We need the driven pulley for the wrist's bend axis: 5M belt, 9 wide, 1:1, 125 mm between shafts. Width is what hurts here, because the forearm has to dip into bins.

Measure from the start of the shaft's seat, outward positive. The seat is 8 mm in diameter and 5 long, with a flat 3.5 from the axis. Just below it is the fixed gear cap: a boss 24 across that ends at -0.5, on a crown 31 across that ends at -5. The crown stands on the cap's plate, whose face is at -8. The inside of the forearm's cover is at +7. The belt's middle runs at -1. The motor's pulley will have flanges on both sides and will copy your tooth count.

The torque peaks at 0.57 N m, at up to 5,000 rpm. 2,000 a year.

The belt has to run level with the gear cap, so the pulley is a bell that drops over it. It is 11 mm long, from -6 to +5, and ends 2 mm under the cover. Stacked on top of the cap, the same rim would hit the cover.

The bell is bored to 32.5 mm round the crown and 25.5 round the boss, 0.75 clear on each side. Those bores set the tooth count: with 26 teeth, 1.7 mm is left under the grooves; with 24, next to nothing.

The web is 5 mm thick and bored for the 8 mm seat. An M3 set screw goes in through a tooth groove and presses on the flat, where the peak torque makes 0.57 / 0.0035 = 163 N.

The motor's pulley guides the belt, so there are no flanges here. The body is turned from 6061 and the grooves are milled.

The model, in CadQuery:

```python
"""J5 pulley, for the wrist's bend axis. z = 0 is the bell's open end, at -6 from the start of the shaft's seat; z points outward, toward the cover."""

import math
import cadquery as cq

LEAD = 0.5
CAP_CROWN, CAP_ROOF, CAP_BOSS = 31, 51, 24
SHAFT_SEAT = 8
SHAFT_WEB = (56, 61)
BELT_PITCH = 5
PITCH_LINE = 0.57
GROOVE_R, GROOVE_DEPTH, GROOVE_FLARE, GROOVE_TIP = 1.6, 2.2, 8, 0.5
TOP, GAP = 11, 0.6  # a bell over the gear's cap
TEETH = 26

tip_radius = round(TEETH * BELT_PITCH / (2 * math.pi) - PITCH_LINE, 2)


def groove_flank():
    """Half a groove on the x axis: its bottom, both ends of its flared flank, and the middle and end of its rounded tip."""
    flare = math.radians(GROOVE_FLARE)
    centre = cq.Vector(tip_radius - GROOVE_DEPTH + GROOVE_R, 0)
    along = cq.Vector(math.cos(flare), math.sin(flare))
    across = cq.Vector(-math.sin(flare), math.cos(flare))
    start = centre + across * (GROOVE_R + GROOVE_TIP)
    tip = start + along * (math.sqrt((tip_radius - GROOVE_TIP) ** 2 - start.cross(along).Length ** 2) - start.dot(along))
    out = tip.normalized()
    ways = (across * -1, (out - across).normalized(), out)
    points = [centre - cq.Vector(GROOVE_R, 0), centre + across * GROOVE_R, *[tip + way * GROOVE_TIP for way in ways]]
    return [(p.x, p.y) for p in points]


rim = SHAFT_WEB[1] - TOP
step, web = CAP_ROOF + GAP - rim, SHAFT_WEB[0] - rim
crown, boss, seat = (CAP_CROWN + 1.5) / 2, (CAP_BOSS + 1.5) / 2, SHAFT_SEAT / 2

# A lathe profile through (radius, z); every outward corner is chamfered
body = (
    cq.Workplane("XZ")
    .polyline([
        (tip_radius - LEAD, 0), (tip_radius, LEAD),
        (tip_radius, TOP - LEAD), (tip_radius - LEAD, TOP),
        (seat + LEAD, TOP), (seat, TOP - LEAD),
        (seat, web + LEAD), (seat + LEAD, web),
        (boss, web),
        (boss, step + LEAD), (boss + LEAD, step),
        (crown, step),
        (crown, LEAD), (crown + LEAD, 0),
    ])
    .close()
    .revolve(360, (0, 0), (0, 1))
)

bottom, *upper = groove_flank()
lower = [(x, -y) for x, y in upper]
groove = (
    cq.Workplane("XY")
    .moveTo(*lower[0])
    .threePointArc(bottom, upper[0])
    .lineTo(*upper[1])
    .threePointArc(upper[2], upper[3])
    .lineTo(upper[3][0] * 1.1, upper[3][1] * 1.1)
    .lineTo(lower[3][0] * 1.1, lower[3][1] * 1.1)
    .lineTo(*lower[3])
    .threePointArc(lower[2], lower[1])
    .close()
    .extrude(TOP)
    .val()
)
grooves = cq.Workplane("XY").polarArray(0, 0, 360, TEETH).eachpoint(lambda place: groove.moved(place))

# in a tooth groove; it bears on the shaft's flat
set_screw = (
    cq.Workplane("YZ", origin=(0, 0, TOP - (SHAFT_WEB[1] - SHAFT_WEB[0]) / 2))
    .circle(3 / 2)
    .extrude(tip_radius)
)

result = body.cut(grooves).cut(set_screw)
```
